Close the rod end of a 25 mm air cylinder and carry the rod's seal and guide. Heights are from a shoulder in the housing, positive toward the fingers.

- Below the shoulder the housing has a 20 mm seat, 2.9 long, then the 25 mm bore. An air hole enters that bore between -5.4 and -3.4 and must stay open.
- Above it a 16 mm hole, with a 1 mm lead-in at its mouth, runs up to an open slot at 3.6. The slot is 14 wide, and in its cheeks the hole runs on to 4.6. Finger arms pass at 6.2.
- The 9.96 mm rod runs through the middle. Its U-cup is 10 x 14 x 2.8, and its guide bush 12.035 outside and 4 long.
- The piston's rubber stop must land at -4.64, with up to 344 N.

A 14 x 1 O-ring is available for the housing joint. Proof pressure is 1.05 MPa. The rod seal gets replaced in service; 1,500 covers a year.

Air and the rubber stop both push this cover toward the shoulder, so a light press is enough to hold it. The flange is 20.01 mm with limits that make it 0.010 to 0.052 mm tight after anodising. It is 4.64 mm deep, which puts its underside where the stop must land, and the ring of space around it lets air in from the side.

Sealing happens elsewhere. A 15.9 mm neck slips into the 16 mm hole and carries the O-ring, so the press fit never passes the sealing face.

Inside, the U-cup lies in a 14 mm groove, 3 mm wide, between two 0.8 mm walls. Their 10.3 mm holes clear the rod and are wide enough to hook the old seal out. The bush seat follows above it, with 1.2 mm of wall left under the O-ring groove. Turning 6061 in one chucking keeps flange, neck, seal and bush concentric.

The part in FreeCAD (millimetres):

```python
"""Front cover, drawn from its underside, which lies 4.64 below the housing's shoulder; Z points toward the fingers."""

from math import radians, tan
import FreeCAD as App
import Part
from FreeCAD import Vector

EDGE = 0.3
PIVOT_X = 18
RING_Z = 2.1
FRONT_SEAT_D, FRONT_SEAT_TOP = 20, 32.4  # takes the front cover's press fit
NECK_HOLE_D = 16
CLOSED_ANGLE, OPEN_ANGLE = 5, 15
PISTON_GROOVE = (21.6, 2.5)
FRONT_GROOVE = (14.4, 1.3)
CUP_D = 14
CUP_GROOVE_W = 3
RING_T = 1.2
REAR_T = 3.25
BOSS_H = 3.15
FIRST_LAND, LAND = 1, 0.8
WEAR_GROOVE = (21.9, 2.5)  # ISO 10766 bearing ring groove for a 25 mm bore
SEAL_GROOVE_Z = BOSS_H + FIRST_LAND + PISTON_GROOVE[1] / 2
WEAR_GROOVE_Z = SEAL_GROOVE_Z + PISTON_GROOVE[1] / 2 + LAND + WEAR_GROOVE[1] / 2
SKIRT_TOP = WEAR_GROOVE_Z + WEAR_GROOVE[1] / 2 + LAND
MAGNET_T = 2
PISTON_H = SKIRT_TOP + MAGNET_T + 0.15
WASHER_T = 0.91
BUMPER_T = 1
FRONT_D = FRONT_SEAT_D + 0.01  # 0.03 tight once both are anodised, the middle of H7/s6
FRONT_NECK_D = NECK_HOLE_D - 0.1  # slips into the bore in which its O-ring seals
FRONT_HOLE_D, FRONT_WALL = 10.3, 0.8  # the walls below and above the rod seal stay clear of the rod
FRONT_GROOVE_Z = 6.7
ROD_BUSH_D = 12
ROD_BUSH_LENGTH = 4
ROD_BUSH_SEAT = 2 * FRONT_WALL + CUP_GROOVE_W
FRONT_H = ROD_BUSH_SEAT + ROD_BUSH_LENGTH
STROKE = round(PIVOT_X * (tan(radians(CLOSED_ANGLE)) + tan(radians(OPEN_ANGLE))), 1)
REAR_Z = RING_Z + RING_T
PISTON_Z = REAR_Z + REAR_T
WASHER_Z = PISTON_Z + PISTON_H
ROD_Z = WASHER_Z + WASHER_T
FRONT_Z = ROD_Z + BUMPER_T + STROKE
FRONT_T = FRONT_SEAT_TOP - FRONT_Z


def half_section(points):
    """Section of a round piece from (radius, z) corners, to be revolved about Z."""
    corners = [Vector(x, 0, z) for x, z in points]
    return Part.Face(Part.makePolygon(corners + corners[:1]))


def seal_groove(land_d, groove, z):
    """Corners of an outside O-ring groove centred on z, upward."""
    root_d, width = groove
    return [(land_d / 2, z - width / 2), (root_d / 2, z - width / 2),
            (root_d / 2, z + width / 2), (land_d / 2, z + width / 2)]


r, neck, hole, seat = FRONT_D / 2, FRONT_NECK_D / 2, FRONT_HOLE_D / 2, ROD_BUSH_D / 2
section = half_section([(hole, EDGE), (hole + EDGE, 0), (r - EDGE, 0), (r, EDGE),
                        (r, FRONT_T - EDGE), (r - EDGE, FRONT_T), (neck, FRONT_T),
                        *seal_groove(FRONT_NECK_D, FRONT_GROOVE, FRONT_GROOVE_Z),
                        (neck, FRONT_H - EDGE), (neck - EDGE, FRONT_H), (seat + EDGE, FRONT_H),
                        (seat, FRONT_H - EDGE), (seat, ROD_BUSH_SEAT), (hole, ROD_BUSH_SEAT)])
cover = section.revolve(Vector(0, 0, 0), Vector(0, 0, 1), 360)
cover = cover.cut(Part.makeCylinder(CUP_D / 2, CUP_GROOVE_W, Vector(0, 0, FRONT_WALL)))

result = cover
Part.show(result)
```
